- One of two equal jaws that hold a trolley's drawbar eye behind a tow vehicle; an upright 20 mm pin passes through both.
- Datum: pin axis. A flat, upright steel plate, 12 mm thick and 150 mm wide, stands 45 mm ahead of it.
- The jaws stand 40 mm apart, above and below the eye.
- Snatch load: 1,700 N at the pin, shared by both jaws, mostly straight back but at times from the side.
- The pin is drawn by hand many times a shift. Its head has a 40 mm collar that rests on the upper jaw.
- A 2 mm wire rope keeps the pin, or its clip, from getting lost and needs an anchor here.
- Hands work close to it. 200 a year.

Each lug takes half the snatch, 850 N. Pulled sideways, 45 mm from its root, a 70 mm wide lug of 12 mm plate sees 850 x 45 / 9,800 = 4 MPa. Strength doesn't set the thickness; wear does. On 12 mm the pin presses with 850 / (20 x 12) = 3.5 MPa, and the lug comes from the same stock as the plate it is welded to.

- S235, laser cut, then tumbled to break the edges where hands reach, and powder coated.
- The end is a 35 mm radius about the pin, so a swinging drawbar meets no corner.
- The hole is 21 mm, loose enough to drop the pin in by hand.
- A 5 mm hole for the wire rope sits 26 mm to the side and 30 mm toward the root, clear of the pin's collar.

The part in CadQuery (millimetres):

```python
"""Hitch lug. About the pin; -y meets the plate."""

import cadquery as cq

PLATE_T = 12
LUG_W = 70
LUG_REACH = 45
PIN_D = 20
TETHER_AT = (26, -30)
TETHER_HOLE = 5

result = (
    cq.Workplane("XY")
    .moveTo(-LUG_W / 2, -LUG_REACH)
    .lineTo(LUG_W / 2, -LUG_REACH)
    .lineTo(LUG_W / 2, 0)
    .threePointArc((0, LUG_W / 2), (-LUG_W / 2, 0))
    .close()
    .moveTo(0, 0)
    .circle(PIN_D / 2 + 0.5)
    .pushPoints([TETHER_AT])
    .circle(TETHER_HOLE / 2)
    .extrude(PLATE_T)
)
```
